- A rover's rear axle hangs on a welded steel crank leg that is stiff up and down but weak sideways. This part, one on each side, takes the sideways load.
- Datum: the crank's pivot; x along the leg, y across.
- Front neighbour: a steel cheek plate with its outer face at y ±14. It extends to x 122, and the chassis plates beside the pivot need room up to x 40.
- Rear neighbour: the front face of a steel collar, 64 mm across, at x 458.4.
- A cable conduit lies alongside; its near edge is at y ±28.5.
- Load: 200 Nm sideways bending where the leg leaves the cheeks, from side slopes and uneven drive.
- The welded crank is plated afterwards. Outdoors, with mud and stones.
- Four a year.

Between cheek and conduit there is 14.5 mm, so a 14 mm tube is the largest standard size that fits. It lies against the cheek, with its centre at y ±21.

The two stays work as a couple 42 mm apart: 200,000 / 42 = 4.8 kN each, one pulled and one pushed. With a 2 mm wall the section is 75 mm², which gives 63 MPa. Even with pinned ends the tube would buckle only at about 17 kN.

S355 matches the rest of the crank for welding. The tube is sawn square to 413.3 mm and drilled once. It starts at x 45, clear of the chassis plates, and overlaps the cheek by 77 mm for a long weld. At the other end it stops 0.1 mm short of the collar, so it drops into place before it is welded.

The collar closes the tube's rear end. Without a hole there, acid from the plating would stay in the blind bore and eat the wall from inside. So a 5 mm drain hole goes through the lower wall only, 10 mm from the collar end, and the tube is welded in with this hole facing down. That leaves 65 mm² and 73 MPa there, or about 220 MPa at the hole's edge, still below the 355 MPa at which S355 yields.

The part in FreeCAD (millimetres):

```python
"""Leg stay. The tube runs along z, which is the leg's x; z = 0 is its front end, 45 from the crank's pivot; x points up."""

import math
import FreeCAD as App
import Part
from FreeCAD import Vector

WHEEL_R = 200
ROCKER_DROP = 130
PIVOT_Z = WHEEL_R + ROCKER_DROP
WHEELBASE = 1180
CRANK_X, CRANK_Z = -688, 212
AXLE_BUSH = (25, 30, 35, 2.5)
ROLL_HOUSING_L = 60
LEG_WALL = 2
STAY_D, STAY_START = 14, 45  # a stay on each side makes the leg stiff sideways
DRAIN_D, DRAIN_AT = 5, 10  # lets the plating's acid out; its middle lies so far from the collar end
AXLE_BEAM = 40
CAN_D = 100
AXLE_RISE = (AXLE_BEAM + CAN_D) / 2
CRANK_SPAN = math.hypot(WHEELBASE + CRANK_X, PIVOT_Z - CRANK_Z)
LEG_LENGTH = math.sqrt(CRANK_SPAN**2 - AXLE_RISE**2)
COLLAR_T = 10
END_PLAY = 0.2
JOURNAL_L = ROLL_HOUSING_L + 2 * (AXLE_BUSH[3] + END_PLAY)
COLLAR_X = LEG_LENGTH - JOURNAL_L / 2 - COLLAR_T
STAY_L = round(COLLAR_X - STAY_START - 0.1, 1)

tube = Part.makeCylinder(STAY_D / 2, STAY_L)
tube = tube.cut(Part.makeCylinder(STAY_D / 2 - LEG_WALL, STAY_L))
# from the tube's middle down, through the lower wall only
drain = Part.makeCylinder(DRAIN_D / 2, STAY_D, Vector(0, 0, STAY_L - DRAIN_AT), Vector(-1, 0, 0))
tube = tube.cut(drain)

result = tube
Part.show(result)
```
